- Base of a folding work light: the lamp stands on it, clings to steel by it, and latches its folded head to it.
- Datum: the handle's axis on the bench; "ahead" is the side the head folds to.
- The handle seats at height 12, eight-sided, 35.4 wide and from 16.5 ahead to 17.7 behind, with screw pilots 13.8 to each side.
- A steel cup with its magnet, 37 × 25 × 4.1 mm with round ends centred 12.7 and 24.7 ahead, sits level with the sole. It has holes 7 to each side at 12.7 ahead. A stainless steel wire, 1.2 mm thick and 20 mm long, lies across its top 18.3 ahead.
- The folded head's end is 18 wide, from 16.5 to 32 ahead, its underside at height 10.5. On its back is a barbed stud, 3.6 wide, at heights 17.6 to 20. It enters an 8 mm window in the handle's front. A 1 W torch in the head's underside, 24 ahead, points down at the foot.
- The lamp's centre of mass lies up to 22 ahead.
- Magnet pull of about 80 N; knocks on the head's tip.
- 100,000 a year, without side cores.

Standing decides the outline. With the centre of mass 22 mm ahead, I run the toe out to 38.5 mm, which leaves about 16 mm before the lamp tips. The heel stays flush with the handle.

I mould the foot in PC-ABS, cored from below to walls of about 1.8 mm. The core leaves a seat for the cup, two bosses for its screws and two for the handle's. Two lugs rise to 13.5 mm, 3 mm past the folded tip's underside, and guard it from both sides.

Two upright jaws hold the stud. Each is a blade 1 mm thick and 3 mm deep, with its hook 1 mm from the middle, so the stud spreads it by 0.8 mm. At 11.6 mm above the root that is 0.9% strain, which the plastic recovers from. The room under the hooks is open to below, so a blade of the core forms them and no slide is needed.

A thin spigot on top centres the handle. A groove takes a cross wire, and one rail has a small hole.

CAD program (CadQuery, mm):

```python
"""Foot."""

import cadquery as cq
from math import copysign, hypot, radians, tan

DRAFT = 1
RIB_DRAFT = 0.6
SHUT_OFF = 3
WALL = 2.2
PLAY = 0.1
PILOT_D = 1.6
CLEAR_D = 2.2
COUNTERBORE_D = 4.4
BOSS_D = 4.4
SUNK_BOSS_D = 6.8
SEAT_Z = 12
FLARE = 1.2
GRIP = 16.5
SHELL_SEAT = 2
FOOT_SCREW_Y = 13.8
WEB = 1.3
HOOK_Y = 1
CATCH_OVERLAP = 0.8
JAW_THICK = 1
JAW_DEEP = 3.1
BARB_Y = HOOK_Y + CATCH_OVERLAP
JAW_Y = BARB_Y + PLAY
JAW = [(0.1, JAW_Y + JAW_THICK), (0.1, 1.7), (0.7, HOOK_Y), (1.6, JAW_Y), (JAW_DEEP, JAW_Y), (JAW_DEEP, JAW_Y + JAW_THICK)]
HOOK_Z = 17
JAW_TOP = 19.4
JAW_DRAFT = 0.5
CATCH_HALF = 4
CATCH_DEEP = 4.8
FOOT_HALF, TOE, TOE_HALF, RAIL_Y, LUG_X, FOOT_WALL = GRIP + FLARE, -38.5, 9.5, 13.8, -28.7, 1.8
DECK_Z, RAIL_Z, LUG_Z, SOLE_EDGE, TOE_R, HEEL_R = 6, 7.8, 13.5, 0.8, 2, 3
SEAT = [(-GRIP, 6.7), (-5.5, FOOT_HALF), (5.5, FOOT_HALF), (FOOT_HALF, 5.5)]
SHOULDER = (TOE + FOOT_HALF - TOE_HALF, FOOT_HALF)
WELL, LANYARD = [(-33.3, 5), (-29.5, 8.9), (-17, 8.9)], (-18, -15.5)
CUP_X = -24.7
CUP_D = 25
CUP_TAIL = 12
CUP_SHEET = 0.8
MAGNET_THICK = 3
MAGNET_SUNK = 0.3
CUP_HIGH = MAGNET_SUNK + MAGNET_THICK + CUP_SHEET
CUP_SCREW_Y, CUP_PILOT, CUP_REST_X = 7, 6.3, -4.5  # two screws and a rib hold the cup's tail
WIRE_X, WIRE_D, WIRE_LONG = -18.3, 1.2, 20


def grown(points, by):
    """A polygon's corners with every side moved outward."""
    before, after = points[-1:] + points[:-1], points[1:] + points[:1]
    area = sum(x0 * y1 - x1 * y0 for (x0, y0), (x1, y1) in zip(points, after))
    by = copysign(1, area) * by
    corners = []
    for (x0, y0), (x1, y1), (x2, y2) in zip(before, points, after):
        a, b = hypot(x1 - x0, y1 - y0), hypot(x2 - x1, y2 - y1)
        ax, ay, bx, by_ = (y1 - y0) / a, (x0 - x1) / a, (y2 - y1) / b, (x1 - x2) / b
        k = by / (1 + ax * bx + ay * by_)
        corners.append((x1 + k * (ax + bx), y1 + k * (ay + by_)))
    return corners


def prism(points, start, end, angle=DRAFT, grow=0):
    """A drafted polygon from height start to end; a positive angle leans its sides in."""
    lean_in = abs(end - start) * tan(radians(angle))
    first = [(x, y, start) for x, y in grown(points, grow)]
    last = [(x, y, end) for x, y in grown(points, grow - lean_in)]
    outlines = [first, last] + [[first[i - 1], first[i], last[i], last[i - 1]] for i in range(len(points))]
    faces = [cq.Face.makeFromWires(cq.Wire.makePolygon(outline, close=True)) for outline in outlines]
    return cq.Workplane(obj=cq.Solid.makeSolid(cq.Shell.makeShell(faces)))


def post(at, d, start, end, angle=RIB_DRAFT):
    """A boss or hole of diameter d at start; a positive angle widens it toward end."""
    if not angle:
        return cq.Workplane("XY", origin=(*at, start)).circle(d / 2).extrude(end - start)
    wide = d / 2 + (end - start) * tan(radians(angle))
    return cq.Workplane(obj=cq.Solid.makeCone(d / 2, wide, end - start, cq.Vector(*at, start), cq.Vector(0, 0, 1)))


def oblong(d, start, end, angle=0):
    """The magnet cup's outline, d wide at start; a positive angle leans its sides in."""
    d_end = d - 2 * (end - start) * tan(radians(angle))
    return (
        cq.Workplane("XY", origin=(CUP_X + CUP_TAIL / 2, 0, start))
        .slot2D(CUP_TAIL + d, d)
        .workplane(offset=end - start)
        .slot2D(CUP_TAIL + d_end, d_end)
        .loft(ruled=True)
    )


def rectangle(x0, x1, y0, y1):
    return [(x0, y0), (x1, y0), (x1, y1), (x0, y1)]


def about_x(half):
    return half + [(x, -y) for x, y in half[::-1] if y]


def foot_hollow():
    """The foot is cored from below"""
    hollow = prism(about_x([(-33, 14.5), SHOULDER, *SEAT[2:]]), -1, CUP_HIGH, grow=-FOOT_WALL)
    hollow = hollow.union(prism(about_x(SEAT), -1, SEAT_Z - FOOT_WALL, grow=-FOOT_WALL))
    # A wall round the cup; down to its top reach a rib over its tail, its screw bosses and the wall of the catch's niche
    wall = oblong(CUP_D + 2.6, -1, SEAT_Z - 1, -RIB_DRAFT).cut(oblong(CUP_D + 0.4, -1, SEAT_Z - 1, RIB_DRAFT))
    hollow = hollow.cut(wall)
    for sides in ((CUP_REST_X - WEB, CUP_REST_X, -11, 11), (-GRIP, CATCH_DEEP - GRIP + WEB, -CUP_SCREW_Y, CUP_SCREW_Y)):
        hollow = hollow.cut(prism(rectangle(*sides), CUP_HIGH, CUP_HIGH + SEAT_Z, -RIB_DRAFT))
    for y in (-CUP_SCREW_Y, CUP_SCREW_Y):
        hollow = hollow.cut(post((CUP_X + CUP_TAIL, y), BOSS_D + 0.4, CUP_HIGH, SEAT_Z))
        hollow = hollow.union(post((CUP_X + CUP_TAIL, y), PILOT_D, 0, CUP_HIGH + CUP_PILOT, 0))
    for y in (-FOOT_SCREW_Y, FOOT_SCREW_Y):
        hollow = hollow.cut(post((0, y), SUNK_BOSS_D, 0, SEAT_Z))
        hollow = hollow.union(post((0, y), COUNTERBORE_D + 0.3, -1, SEAT_Z - SHELL_SEAT, -RIB_DRAFT))
        hollow = hollow.union(post((0, y), CLEAR_D, 0, SEAT_Z, 0))
    hollow = hollow.union(oblong(CUP_D + 0.4, -1, CUP_HIGH, RIB_DRAFT))
    groove = rectangle(WIRE_X - WIRE_D / 2, WIRE_X + WIRE_D / 2, -WIRE_LONG / 2 - 0.2, WIRE_LONG / 2 + 0.2)
    hollow = hollow.union(prism(groove, CUP_HIGH, CUP_HIGH + WIRE_D + PLAY, 0, grow=PLAY))
    return hollow.union(post(LANYARD, 2.3, -1, RAIL_Z, -RIB_DRAFT))


def hook_window():
    """The room under the jaws' hooks, open to below, so that each jaw is a plain blade that bends easily"""
    sections = []
    for z in (CUP_HIGH - 1, HOOK_Z):
        lean, half = (HOOK_Z - z) * tan(radians(SHUT_OFF)) + PLAY, JAW_Y + (HOOK_Z - z) * tan(radians(JAW_DRAFT))
        corners = rectangle(-GRIP - lean, JAW_DEEP - GRIP + lean, -half, half)
        sections.append(cq.Wire.makePolygon([(x, y, z) for x, y in corners], close=True))
    return cq.Workplane(obj=cq.Solid.makeLoft(sections, True))


lean = SEAT_Z * tan(radians(DRAFT))

# The outline at full height, with its corners and sole edge
foot = prism(about_x([(TOE, TOE_HALF), SHOULDER, *SEAT[2:]]), 0, LUG_Z, grow=lean)
foot = foot.edges().filter(lambda e: e.BoundingBox().zlen > 1 and e.Center().x < LUG_X - 1).fillet(TOE_R)
foot = foot.edges().filter(lambda e: e.BoundingBox().zlen > 1 and e.Center().x > 0).fillet(HEEL_R)
foot = foot.faces("<Z").edges().chamfer(SOLE_EDGE)

# Deck, seat, rails and lugs each keep their own height; their outer sides reach past the outline
levels = cq.Workplane("XY", origin=(0, 0, -1)).box(100, 100, DECK_Z + 1, centered=(True, True, False))
past = FOOT_HALF + 5
levels = levels.union(prism(about_x([SEAT[0], (SEAT[1][0] + 5, past), (past, past)]), 0, SEAT_Z, grow=lean))
for side in (-1, 1):
    for back, high in ((SEAT[1][0], RAIL_Z), (LUG_X, LUG_Z + 1)):  # rails, then lugs
        levels = levels.union(prism(rectangle(TOE - 5, back, side * RAIL_Y, side * past), 0, high, grow=lean))
foot = foot.intersect(levels)

# Ramp at the toe
foot = foot.cut(
    cq.Workplane("XZ", origin=(0, RAIL_Y - 0.5, 0))
    .polyline([(TOE - 1, DECK_Z - 1.5), (TOE + 3.5, DECK_Z), (TOE + 3.5, DECK_Z + 1), (TOE - 1, DECK_Z + 1)])
    .close()
    .extrude(2 * RAIL_Y - 1)
)

# Spigot inside the shells
spigot = (
    prism(about_x(SEAT), SEAT_Z, SEAT_Z + 1.5, 0, grow=-WALL - 0.3)
    .cut(prism(about_x(SEAT), SEAT_Z - 1, SEAT_Z + 3, 0, grow=-WALL - 0.3 - 1.2))
    .intersect(cq.Workplane("XY").box(40, 19, 40))
)
foot = foot.union(spigot).cut(foot_hollow())

# The catch's jaws stand free in a niche
foot = foot.cut(prism(rectangle(-GRIP - 1, CATCH_DEEP - GRIP, -CATCH_HALF, CATCH_HALF), DECK_Z, DECK_Z + SEAT_Z, -DRAFT))
for side in (-1, 1):
    jaw = [(deep - GRIP, side * y) for deep, y in JAW]
    foot = foot.union(prism(jaw, JAW_TOP, DECK_Z, -JAW_DRAFT))
foot = foot.cut(hook_window())
foot = foot.cut(prism(about_x(WELL), CUP_HIGH, DECK_Z, -8, grow=-0.3))

result = foot
```
